- Upper half of a small motor unit that children build into brick models.
- Datum: centre of the unit on the motor's axis, which is x; z up, mm. The lower half ends at z 0. Plot 32 x 32.
- On top, at z 16, other bricks need four studs at (±8, ±8), 8.2 x 3.5.
- Gear motor: 12 wide, top at z 5, front face at x 11.8. It must not lift.
- A shaft coupling, 8.5 across, leaves through the +x side at y 0. A 2 mm cable leaves there at y 9.8. Both are laid in before the unit is closed.
- Circuit board, 20 x 17 x 1, centred at x -3.5, underside at z 8.2, with holes at x -10.1 and 3.1, y 0.
- Screws, 2.2 x 6.5: two for the board, and two from the lower half at (0, ±11.4), heads seated at z -1.6.
- Motor stalls at 0.09 N m. Falls from 850 mm. 20,000 a year.

With coupling and cable laid in sideways, the natural split is on the motor's axis. This half then needs only half-round openings in its rim, 8.65 mm for the coupling and 2 mm for the cable, and the mould needs no slides.

It is a 31.8 mm square ABS box, injection moulded, with 1.4 mm walls and roof. The cross holes in its studs are 2.6 mm deep and stay closed, so no axle can be pushed through onto the board.

Everything inside hangs from the roof. A rib 1.3 mm thick comes down to z 5 and holds the motor in place. Two short bosses end at z 9.2, on the board's upper face, and its screws bite 5.5 mm into them. The two long bosses reach the seam, where the closing screws bite 4.9 mm. These are slender, so a web ties each to the wall beside it.

CAD program (build123d, mm):

```python
"""Motor lid."""

import math
from build123d import *

PITCH = 16
LAYER = 16
GAP = 0.1  # a side, between neighbours
EDGE = 0.4
DRAFT = 0.6
STUD_D, STUD_H = 8.2, 3.5
GRIP = 0.04
AXLE_D = 4.8
AXLE_RIB = 1.8
AXLE_CORE = 3.6
PILOT_D = 1.75
BOSS_D = 4.4
CUBE_WALL = 1.4
CUBE_SCREW_Y = 11.4
CUBE_CABLE_Y = 9.8
N20 = (12, 10, 24)
N20_FACE = 11.8
DRIVER_BOARD, DRIVER_X, DRIVER_Z, DRIVER_SCREW = (20, 17, 1.0), -3.5, 8.2, 6.6
CABLE_D = 2
CUT = Mode.SUBTRACT


def drafted(start, end, mode=Mode.ADD, angle=DRAFT, on=Plane.XY):
    """Extrudes the sketch just drawn from one height to the other, narrowing by the draft."""
    prisms = extrude(amount=abs(end - start), taper=angle, mode=Mode.PRIVATE).solids()
    prisms = [on.location * Pos(0, 0, start) * (p if p.center().Z * (end - start) > 0 else p.mirror(Plane.XY)) for p in prisms]
    if mode != Mode.PRIVATE:
        add(prisms, mode=mode)
    return prisms


def straight(start, end, mode=Mode.ADD, on=Plane.XY):
    """The same without draft, for the openings in the rim."""
    return drafted(start, end, mode, 0, on)


def lean(height, angle=DRAFT):
    return abs(height) * math.tan(math.radians(angle))


def discs(places, d):
    with BuildSketch() as sketch:
        with Locations(*places):
            Circle(d / 2)
    add(sketch.faces())


def slabs(places, x, y):
    with BuildSketch() as sketch:
        with Locations(*places):
            Rectangle(x, y)
    add(sketch.faces())


def turned(points, mode=Mode.ADD, places=((0, 0),), rounds=()):
    """Revolves an outline of (radius, height) about z at each place; rounds lists (corner, radius)."""
    with BuildSketch(Plane.XZ) as profile:
        Polygon(*points, align=None)
        for corner, radius in rounds:
            fillet(profile.vertices().sort_by_distance((*points[corner], 0))[0], radius)
    ring = revolve(profile.sketch, Axis.Z, mode=Mode.PRIVATE)
    if mode != Mode.PRIVATE:
        add([Pos(*place) * ring.solid() for place in places], mode=mode)
    return ring


def outline(nx, ny, inset=0):
    """Plan of a brick of nx by ny studs: every corner is concentric with its stud."""
    with BuildSketch() as plan:
        x, y, r = (n * PITCH - 2 * (GAP + inset) for n in (nx, ny, 1))
        if nx == ny == 1:
            Circle(r / 2)
        elif ny == 1:
            SlotOverall(x, y)
        else:
            RectangleRounded(x, y, r / 2)
    return plan.face()


def grid(nx, ny):
    return [((i - (nx - 1) / 2) * PITCH, (j - (ny - 1) / 2) * PITCH) for i in range(nx) for j in range(ny)]


def cross(start, end, ribs=0, tips=0, angle=DRAFT):
    """The kit's axle section from one height to the other, with its ribs and their tips widened by so much at the start."""
    with BuildPart() as part:
        for size in ((AXLE_D + 1, AXLE_RIB + ribs), (AXLE_RIB + ribs, AXLE_D + 1)):
            slabs([(0, 0)], *size)
            drafted(start, end, angle=angle)
        for d, mode in ((AXLE_CORE + ribs, Mode.ADD), (AXLE_D + tips, Mode.INTERSECT)):
            discs([(0, 0)], d)
            drafted(start, end, mode, angle)
    return part.part


def cross_holes(places, mouth, floor, grip=GRIP):
    """Holes that narrow from the mouth, and near their floor grip an axle by the tips of its ribs."""
    flare = 2 * lean(floor - mouth)
    pin = cross(mouth, floor, 0.1 + flare, flare - grip)
    add([Pos(*place) * pin.solid() for place in places], mode=CUT)


def studs(places, z, depth):
    turned([(0, z - 0.2), (STUD_D / 2, z - 0.2), (STUD_D / 2, z + STUD_H), (0, z + STUD_H)], places=places, rounds=[(2, EDGE)])
    cross_holes(places, z + STUD_H, z + STUD_H - depth)


def screw_bosses(places, root, tip, depth):
    way = math.copysign(1, root - tip)
    turned([(0, tip), (BOSS_D / 2, tip), (BOSS_D / 2 + lean(root - tip), root), (0, root)], places=places)
    turned([(0, tip), (PILOT_D / 2 + 0.2, tip), (PILOT_D / 2, tip + 0.3 * way), (PILOT_D / 2 - 1.3 * lean(depth), tip + depth * way), (0, tip + depth * way)], CUT, places)


CUBE_OPENINGS = [(0, STUD_D + 0.45), (CUBE_CABLE_Y, CABLE_D)]  # y and diameter: the coupling's bearing, the cable's way


def cube_openings():
    for y, d in CUBE_OPENINGS:
        discs([(y, 0)], d)
    straight(PITCH - 3, PITCH, CUT, Plane.YZ)


with BuildPart() as part:
    add(outline(2, 2))
    drafted(0, LAYER)
    fillet(part.edges().group_by(Axis.Z)[-1], EDGE)
    add(outline(2, 2, CUBE_WALL))
    drafted(0, LAYER - CUBE_WALL, CUT)
    roof = LAYER - CUBE_WALL + 0.2
    slabs([(N20_FACE - 2, 0)], 1.3, 8)  # holds the motor down
    drafted(roof, N20[1] / 2)
    slabs([(0, s * (CUBE_SCREW_Y + 2.3)) for s in (-1, 1)], 3.5, 2.6)  # tie the bosses to the walls
    drafted(roof, 0)
    screw_bosses([(0, -CUBE_SCREW_Y), (0, CUBE_SCREW_Y)], roof, 0, 9)
    screw_bosses([(DRIVER_X + s * DRIVER_SCREW, 0) for s in (-1, 1)], roof, DRIVER_Z + DRIVER_BOARD[2], 6)
    studs(grid(2, 2), LAYER, STUD_H - 0.9)
    cube_openings()

result = part.part
```
